The forearm of a robot needs a stiff link, 251.5 long and 76 across to match its neighbours, that carries 50 N m of bending in use and 207 at the drive's peak, with wires running inside. Lengths count from the wrist's end: there a plug 68.9 across reaches in to 9 and is held by six M3 screws driven in from that end, on a 62 circle at 40°, 100° and so on. At the other end an elbow's spigot, 68.9 across and 24 long, enters, with four M3 set screws that rise out of it 3.6 from the tube's end at 45°, 135° and so on, and a rubber band 5.5 wide lies round that end on a 74 seat. It works in dust and splashes, and 500 are needed a year.

The section is the same all along, so I extrude it in 6063: tube and screw ribs come in one piece, with no welding. The wall is 4, and six ribs, 8 wide, stand inside for the wrist's screws. The middle stays 54 clear for the wires.

A lathe then bores a 69 mm seat into each end, 9 deep at the wrist and 25 at the elbow, which also trims the ribs back. This leaves 0.05 all round for adhesive. The six M3 threads start at the bottom of the wrist's seat and are 8 deep.

At the elbow the outside is turned to 74 for the band, so only 2.5 of wall is left. That is the weakest section: 207 N m / 9,700 mm³ = 21 MPa without counting the small holes, low for this alloy. Four plain 3.1 holes there take the set screws as pins, which keep the tube from turning or pulling off should the bond fail. The band hides them.

CAD program (CadQuery, mm):

```python
"""Forearm tube."""

import math
import cadquery as cq

FOREARM = 376
EDGE = 0.4  # lead-in
PITCH = {2: 0.4, 2.5: 0.45, 3: 0.5, 4: 0.7, 5: 0.8, 6: 1, 8: 1, 12: 1, 30: 1}
DRILL_POINT = 140
RECESS, FLANGE_T, TWIST = 5, 6, 10  # depth of a port, keyhole flange, degrees of a keyhole

SMALL_PORT = 47.5  # the side port's face
SMALL_COUPLING = 62  # screw circle
FORE_TUBE = dict(d=76, wall=4, rib=8, circle=SMALL_COUPLING, screw=3, angles=tuple(range(30 + TWIST, 360, 60)))  # ribs
ELBOW_RUN = 72
ELBOW_SPIGOT = 24
FORE_SEAT, FORE_BAND, WRIST_BAND, DOWEL_AT, DOWEL_ANGLES = 69, (74, 5.5), 5, 3.6, (45, 135, 225, 315)
FORE_LENGTH = FOREARM - SMALL_PORT - WRIST_BAND - ELBOW_RUN
ADAPTER_NECK = (54, 7)
ADAPTER_T = 6
ADAPTER_END = FLANGE_T - RECESS + ADAPTER_NECK[1] + ADAPTER_T


def tube_profile(tube, length):
    """An extruded tube with a rib inside for each screw."""
    ribs = (
        cq.Workplane("XY")
        .polarArray(tube["circle"] / 2 + 5, tube["angles"][0], 360, len(tube["angles"]))
        .slot2D(10 + tube["rib"], tube["rib"])
        .extrude(length)
    )
    bore = cq.Workplane("XY").circle(tube["d"] / 2 - tube["wall"]).extrude(length).cut(ribs)
    return cq.Workplane("XY").circle(tube["d"] / 2).extrude(length).cut(bore)


def tapped_hole(d, depth):
    """The cutter of a blind tapped hole that runs up from the origin; d is its thread."""
    core = d - PITCH[d]
    drilled = depth + 1.6 * PITCH[d]
    tip = core / 2 * math.tan(math.radians(90 - DRILL_POINT / 2))
    return (
        cq.Workplane("XZ")
        .polyline([(0, 0), (d / 2, 0), (d / 2, depth), (core / 2, depth), (core / 2, drilled), (0, drilled + tip)])
        .close()
        .revolve(360, (0, 0), (0, 1))
    )


# The tube runs from the wrist (z = 0) to the elbow
tube = tube_profile(FORE_TUBE, FORE_LENGTH)

# What the lathe leaves: a seat in each end, and the rebate for the elbow's band
seat_end = ADAPTER_END - WRIST_BAND
wrist_seat = cq.Workplane("XY").circle(FORE_SEAT / 2).extrude(seat_end)
elbow_seat = (
    cq.Workplane("XY", origin=(0, 0, FORE_LENGTH - ELBOW_SPIGOT - 1))
    .circle(FORE_SEAT / 2)
    .extrude(ELBOW_SPIGOT + 1)
)
rebate = (
    cq.Workplane("XY", origin=(0, 0, FORE_LENGTH - FORE_BAND[1]))
    .circle(FORE_TUBE["d"] / 2 + 1)
    .circle(FORE_BAND[0] / 2)
    .extrude(FORE_BAND[1])
)
tube = tube.cut(wrist_seat).cut(elbow_seat).cut(rebate)
tube = tube.faces("<Z").edges(cq.selectors.RadiusNthSelector(0)).chamfer(EDGE)
tube = tube.faces(">Z").edges().chamfer(EDGE)

# adapter screws
adapter_screw = tapped_hole(FORE_TUBE["screw"], 8).translate((FORE_TUBE["circle"] / 2, 0, seat_end))
for angle in FORE_TUBE["angles"]:
    tube = tube.cut(adapter_screw.rotate((0, 0, 0), (0, 0, 1), angle))

# elbow screws: the elbow's set screws stand in these plain holes as pins
elbow_screw = (
    cq.Workplane("YZ", origin=(0, 0, FORE_LENGTH - DOWEL_AT))
    .circle(3.1 / 2)
    .extrude(FORE_BAND[0] / 2 + 1)
)
for angle in DOWEL_ANGLES:
    tube = tube.cut(elbow_screw.rotate((0, 0, 0), (0, 0, 1), angle))

result = tube
```
